Two servo drive units need a ventilated housing, front and sides only, in the cabinet stack of a mobile robot that works in dust; 12 are built a year, and about 40 kg of equipment stands on top. From the middle of the front's lower edge, a floor and a lid 722 mm wide fit between the sides with lips 26 mm high, the lid's M5 screws sit 45 and 230 mm back and 16 mm below the top, and three 120 mm fans blow in through the front at −230, −70 and 230 mm, 80 mm up, on M4 screws 105 mm square. Each fan has a dust filter, and a plate against the front's inner face shuts the front between the fans. Each unit is 100 mm high and 207 mm deep, stands from 50 to 257 mm back, and must come out through the left side; the stack leaves 725 mm of width, 275 mm of depth and up to 180 mm of height.

One strip of 1.5 mm DC01, bent twice, makes the front and both sides without a seam. At 160 mm high it clears the 100 mm units and the lips of floor and lid. The folded corners help the thin walls carry the equipment above.

The front is a grille of 8 mm square holes at 11 mm pitch, 56 across and 10 high, about half open. Holes that would break into a fan screw are left out. The grille alone would let dust in between the fans; the plate behind it leaves only the way through their filters. At twelve a year a laser cuts this without a punch tool.

The opening in the left side is 212 by 104 mm. It runs from 28 to 132 mm up, just between the lips of floor and lid, so a unit lifted over the floor's lip and moved a few millimetres forward slides out. The width leaves 5 mm over the unit's depth. Four 5.4 mm holes beside it take clinch nuts for a cover, because 1.5 mm of sheet is too thin for a lasting thread.

The model, in CadQuery:

```python
"""Drive case."""

import math
import cadquery as cq

CLEAR = {3: 3.4, 4: 4.5, 5: 5.5, 6: 6.6, 8: 9, 10: 11, 12: 13.5, 16: 17.5, 20: 22}  # ISO 273 medium
CLINCH = {4: (5.4, 7.9, 2), 5: (6.4, 8.7, 2), 6: (8.7, 11, 4)}  # self-clinching nuts: hole, body, height


def grid(us, vs):
    return [(u, v) for u in us for v in vs]


def both(size):
    return -size, size


CAB = 725
CAB_FRONT = 280
CAB_SPLIT = 555
CAB_T = 1.5
CAB_HALF = CAB / 2
FRONT_DEPTH = CAB_SPLIT - CAB_FRONT
DRIVE_H = 160
LID_SCREWS = (45, 230)
VENT, VENT_PITCH = 8, 11
DRIVE_FANS = grid((-230, -70, 230), [DRIVE_H / 2])
FAN_HOLES = grid(both(52.5), both(52.5))
DRIVE_HATCH_Y, DRIVE_HATCH, DRIVE_HATCH_SCREWS = 148, (212, 104, 6), grid(both(116), (45, 115))  # in the drive case's left side


def vent_field(x, z, columns, rows):
    return grid([x + (k - (columns - 1) / 2) * VENT_PITCH for k in range(columns)], [z + (k - (rows - 1) / 2) * VENT_PITCH for k in range(rows)])


def fan_holes(fans):
    return [(x + u, z + v) for x, z in fans for u, v in FAN_HOLES]


DRIVE_VENTS = [(0, DRIVE_H / 2, 56, 10)]


def vented(case, fields, fans):
    """Square vent holes through a wall that faces -y, and the holes for its fans' screws."""
    screws = fan_holes(fans)
    vents = [at for field in fields for at in vent_field(*field) if all(math.dist(at, screw) > VENT + 2 for screw in screws)]
    front = cq.Workplane("XZ")
    return (
        case
        .cut(front.pushPoints(vents).rect(VENT, VENT).extrude(-CAB_T))
        .cut(front.pushPoints(screws).circle(CLEAR[4] / 2).extrude(-CAB_T))
    )


def case_wrap(height):
    """Front and sides of a cabinet of the front stack; y = 0 is its front."""
    depth = FRONT_DEPTH - 1
    inside = (
        cq.Workplane("XY")
        .box(CAB - 2 * CAB_T, depth - CAB_T, height, centered=(True, False, False))
        .edges("|Z and <Y").fillet(2)
        .translate((0, CAB_T, 0))
    )
    lid_screws = (
        cq.Workplane("YZ")
        .pushPoints(grid(LID_SCREWS, [height - 16]))
        .circle(CLEAR[5] / 2)
        .extrude(CAB_HALF, both=True)
    )
    return (
        cq.Workplane("XY")
        .box(CAB, depth, height, centered=(True, False, False))
        .edges("|Z and <Y").fillet(2 + CAB_T)
        .cut(inside)
        .cut(lid_screws)
    )


def make_drive_case():
    case = vented(case_wrap(DRIVE_H), DRIVE_VENTS, DRIVE_FANS)
    left = cq.Workplane("YZ", origin=(-CAB_HALF, DRIVE_HATCH_Y, 0))
    width, height, radius = DRIVE_HATCH
    hatch = left.center(0, DRIVE_H / 2).rect(width, height).extrude(CAB_T).edges("|X").fillet(radius)
    screws = left.pushPoints(DRIVE_HATCH_SCREWS).circle(CLINCH[4][0] / 2).extrude(CAB_T)
    return case.cut(hatch).cut(screws)


result = make_drive_case()
```
